Between the wings of a metal bird, the edge of its spine is bare. It needs a light cover that looks like back feathers.

- The spine's edge is flat, 6 mm wide and 34 mm long. Positions are measured along it from the head end.
- Two M2.5 threads, 3.9 deep, stand on its centre line at 4.5 and 28.
- The screws have flat heads, 5 mm across and 0.8 high, and are 4 mm long.
- On the right flank, the wing motor's gearbox stands out to 13 mm from the spine's middle plane. Its upper side slopes away from the spine's edge, from 5.0 mm below it at 20 to 8.0 mm below it at 31.
- Over the front third the cover should be no wider than the spine. Toward the tail it should spread and fall over both flanks, between about 20 and 31.
- Some light should show through.
- No load but handling; dry indoor air.
- 1,000 a year.

A cover that falls over both flanks is a folded sheet. I cut it by laser from 5052 aluminium, which bends without cracking, fold both flaps on the brake and anodise it grey. At this volume a press tool for the shape isn't worth buying.

The sheet is 1.2 mm thick. That is stiff enough to handle, and it leaves 2.8 mm of each 4 mm screw in the spine's thread. It is too thin to countersink for M2.5, which is why the flat heads lie on top.

The front is 6 mm wide, like the spine, and the plate then widens to fold lines 7 mm either side of the centre. Each flap is 11 mm long at its root and bends down 55° on an inside radius of one thickness. Its free edge slopes from 4.2 to 8.5 mm deep, like the edge of a folded feather. Two slots in each flap let light through. The four in the top lie over the spine, which blocks all but a 0.25 mm sliver of the rear pair, so they are only pattern. All are cut before folding and stay clear of the bends.

The wing motor's gearbox limits how deep the right flap can be. At 27 the gearbox begins 6.90 mm below the spine's edge. With its corner there 8 mm deep, the free edge would fold down to 7.03 mm and hit the gearbox by 0.13 mm. So that corner is 7.3 mm deep on both flaps: it folds down to 6.49 mm, which clears the gearbox by 0.4 mm and leaves 0.76 mm of metal beside the lower slot.

The model, in FreeCAD:

```python
"""Back plate."""

import math
import FreeCAD as App
import Part
from FreeCAD import Vector

M25 = 2.5
CLEAR = {M25: 2.7}
PLATE = 6  # width of the spine
HALF = PLATE / 2
BACK_SCREWS = (4.5, 28)
BACK_T = 1.2
FLAP_ANGLE = 55
BACK_FOLD, BACK_FLAP_SPAN = 7, (20, 31)
BACK_TOP = [(1, -HALF, 1.5), (12, -HALF, 3), (17.5, -6.2, 1), (19.2, -6.2, 0), (20, -BACK_FOLD, 0), (31, -BACK_FOLD, 0), (31.8, -6.2, 0), (34.6, -5, 1.5)]
BACK_SLOTS = [((16, 1.7), (24.5, 1.7), 1.5), ((31, 2.6), (32.6, 2.6), 1.3)]
BACK_FLAP = [(20, 0, 0), (31, 0, 0), (31, 8.5, 1.2), (27, 7.3, 2), (20, 4.2, 1)]  # the corner at 27 clears the wing motor's gearbox by 0.4
BACK_FLAP_SLOTS = [((22.5, 3.1), (29.1, 3.1), 1.2), ((26.3, 5.5), (29.1, 6.2), 1.2)]


def rounded(corners):
    """A face inside corners that are rounded by tangent arcs."""
    points = [Vector(x, y, 0) for x, y, radius in corners]
    count = len(points)
    edges, ends = [], []
    for k, p in enumerate(points):
        before = (p - points[k - 1]).normalize()
        after = (points[(k + 1) % count] - p).normalize()
        turn = before.getAngle(after)
        radius = corners[k][2]
        cut = radius * math.tan(turn / 2)
        start, end = p - before * cut, p + after * cut
        ends.append((start, end))
        if radius:
            crest = p + (after - before).normalize() * (cut * math.tan(turn / 4))
            edges.append(Part.Arc(start, crest, end).toShape())
    edges += [Part.LineSegment(ends[k - 1][1], ends[k][0]).toShape() for k in range(count)]
    return Part.Face(Part.Wire(Part.sortEdges(edges)[0]))


def band(a, b, width):
    """A strip with round ends along a line from a to b."""
    a, b = Vector(a[0], a[1], 0), Vector(b[0], b[1], 0)
    way = (b - a).normalize() * (width / 2)
    aside = Vector(-way.y, way.x, 0)
    curves = [
        Part.LineSegment(a - aside, b - aside),
        Part.Arc(b - aside, b + way, b + aside),
        Part.LineSegment(b + aside, a + aside),
        Part.Arc(a + aside, a - way, a - aside),
    ]
    return Part.Face(Part.Wire([c.toShape() for c in curves]))


def slots(rows, mirrored=False):
    flips = (1, -1) if mirrored else (1,)
    return [band((a[0], a[1] * s), (b[0], b[1] * s), width) for a, b, width in rows for s in flips]


def symmetric(half):
    return half + [(x, -y, radius) for x, y, radius in half[::-1]]


def plate(face, thick, holes=(), windows=()):
    """A flat piece; holes are (diameter, places)."""
    up = Vector(0, 0, thick)
    cutters = [window.extrude(up) for window in windows]
    for d, places in holes:
        cutters += [Part.makeCylinder(d / 2, thick, Vector(x, y, 0)) for x, y in places]
    return face.extrude(up).cut(cutters)


def folded(top, flap, fold, span, thick):
    """A sheet with a flap bent down on each side, on a radius of its thickness."""
    centre, axis = Vector(0, fold, -thick), Vector(-1, 0, 0)
    section = Part.Face(Part.makePolygon([
        Vector(span[0], fold, 0),
        Vector(span[1], fold, 0),
        Vector(span[1], fold, thick),
        Vector(span[0], fold, thick),
        Vector(span[0], fold, 0),
    ]))
    bend = section.revolve(centre, axis, FLAP_ANGLE)
    wing = bend.fuse(flap.translated(Vector(0, fold, 0)).rotated(centre, axis, FLAP_ANGLE))
    other = wing.mirror(Vector(0, 0, 0), Vector(0, 1, 0))
    return top.multiFuse([wing, other]).removeSplitter()


back_top = plate(rounded(symmetric(BACK_TOP)), BACK_T, [(CLEAR[M25], [(s, 0) for s in BACK_SCREWS])], slots(BACK_SLOTS, True))
back_flap = plate(rounded(BACK_FLAP), BACK_T, windows=slots(BACK_FLAP_SLOTS))

result = folded(back_top, back_flap, BACK_FOLD, BACK_FLAP_SPAN, BACK_T)
Part.show(result)
```
